This plate is the floor of a small quadcopter, and ties its four arms, six-post body and electronics together. Measured from the midpoint between the motors, with y pointing aft, it takes M2 screws at these places, left and right: nose posts (±11.8, −72), tail posts (±10.7, 23), front arms (±7, −46.3) and (±17.4, −49.0), rear arms (±8.8, 3.2) and (±17.3, 9.8); four more stand on a 26.5 mm square centred at (0, −22.2) for the circuit board. The arms lie on its top face, and each rear arm's lift of 7 N pulls on its outer screw with up to about 69 N. Screw heads are 3.5 mm or more across and tightened to 0.3 N·m, except at the nose posts, where they clamp a soft TPU part under the plate and take only 0.02 N·m. The tail posts stand on the top face on feet 3.4 mm across. A 1.1 mm coax with a plug 3 mm long and 2 mm wide must come up through it near (0, −67). Grass and grit rub the underside; 1,500 are needed a year, and every gram counts.

Tightening governs, not flight: 0.3 N·m gives about 0.3 / (0.2 × 0.002) = 750 N on the 5.8 mm² under a screw head, or 129 MPa, and on the 5.3 mm² under a tail post's foot, or 142 MPa. That suits 7075-T6, which yields at about 500 MPa. The thickness answers to bending: a rear arm's 69 N, 10.8 mm from its inner screw, makes 745 N·mm. If only 20 mm of the plate's width at that screw carries it, less the 2.2 mm hole, 2 mm of thickness gives 17.8 × 2² / 6 = 11.9 mm³ and 63 MPa, so 2 mm is enough.

The plate is milled from sheet. Only its top outer edge has a chamfer, 0.4 mm, so all cutting is done from one side. Every screw hole is a plain 2.2 mm clearance hole.

The outline follows the screws. It spreads under the arm roots, narrows to 29 mm in the middle, and swells a little beside each board screw. The nose and tail posts stand on small tabs with 2.1 mm of metal between hole and edge.

A slot of 8 × 3 mm passes the coax plug. A 12 mm square window, turned 45 degrees between the board screws, takes out another 0.8 g where no screw needs the metal.

The part in build123d (millimetres):

```python
"""Bottom plate."""

import math
from build123d import *

SIDES = (1, -1)
M2_CLEAR = 2.2
PLATE_T = 2
EDGE = 0.4
FRONT_MOTOR, REAR_MOTOR = Vector(89.5, -68), Vector(92.5, 68)
FRONT_ROOT, REAR_ROOT = Vector(7, -46.3), Vector(8.8, 3.2)
ROOT_PITCH = 10.8
NOSE_POST, TAIL_POST = Vector(11.8, -72), Vector(10.7, 23)
STACK_Y = -22.2
STACK_PITCH = 26.5
BOTTOM_OUTLINE = [(7.5, -71.3, 1.3), (9, -75.2, 2), (15, -75.2, 3), (15, -69, 3), (12, -65, 4), (12, -56.5, 3), (21.5, -54, 3), (22.3, -46, 3),
                  (14.5, -41.5, 1.5), (16.5, -38, 2), (16.5, -33, 2), (14.5, -30, 3), (14.5, -14.5, 3), (16.5, -11.5, 2), (16.5, -6, 2),
                  (14.5, -1.5, 2), (23.5, 8, 3), (19.5, 15, 3), (13.9, 16, 2), (13.9, 26.2, 3), (7.5, 26.2, 2.5), (6, 22, 1.5)]
COAX_SLOT_Y, COAX_SLOT = -67.3, (8, 3)
FLOOR_WINDOW, FLOOR_WINDOW_R = 12, 2


def both_sides(half):
    """The corners of a symmetric outline, from those of its left half."""
    return [*half, *[(-x, y, r) for x, y, r in reversed(half)]]


def mirrored(*points):
    return sorted({(side * x, y) for x, y, *_ in map(tuple, points) for side in SIDES})


def square(pitch, y=0):
    return [(i * pitch / 2, y + j * pitch / 2) for j in SIDES for i in SIDES]


def rounded(corners):
    """A polygon with a radius of its own at each corner."""
    points, bends = [Vector(c[:2]) for c in corners], []
    for k, (corner, (_, _, radius)) in enumerate(zip(points, corners)):
        back, on = (points[k - 1] - corner).normalized(), (points[(k + 1) % len(points)] - corner).normalized()
        half = math.radians(back.get_angle(on)) / 2
        leg, crest = radius / math.tan(half), radius / math.sin(half) - radius
        bends.append((corner + back * leg, corner + (back + on).normalized() * crest, corner + on * leg))
    with BuildSketch() as sketch:
        with BuildLine():
            for before, bend, (_, _, radius) in zip([bends[-1], *bends], bends, corners):
                Line(before[2], bend[0])
                if radius:
                    ThreePointArc(*bend)
        make_face()
    return sketch.sketch


def outer_screw(motor, root):
    return root + (motor - root).normalized() * ROOT_PITCH


def break_edges(part, *heights):
    """The outer edges of a routed plate's faces at these heights."""
    return [e for f in part.faces().filter_by(Plane.XY) if any(abs(f.center().Z - z) < 0.01 for z in heights) for e in f.outer_wire().edges()]


FRONT_SCREW, REAR_SCREW = outer_screw(FRONT_MOTOR, FRONT_ROOT), outer_screw(REAR_MOTOR, REAR_ROOT)


def bottom_plate_sketch():
    with BuildSketch() as sketch:
        add(rounded(both_sides(BOTTOM_OUTLINE)))
        with Locations((0, STACK_Y)):
            RectangleRounded(FLOOR_WINDOW, FLOOR_WINDOW, FLOOR_WINDOW_R, rotation=45, mode=Mode.SUBTRACT)
        with Locations((0, COAX_SLOT_Y)):
            SlotOverall(*COAX_SLOT, mode=Mode.SUBTRACT)
    return sketch.sketch


with BuildPart() as plate:
    extrude(bottom_plate_sketch(), PLATE_T)
    chamfer(break_edges(plate, PLATE_T), EDGE)
    with Locations(*mirrored(NOSE_POST, TAIL_POST, FRONT_ROOT, FRONT_SCREW, REAR_ROOT, REAR_SCREW), *square(STACK_PITCH, STACK_Y)):
        Hole(M2_CLEAR / 2)

result = plate.part
```
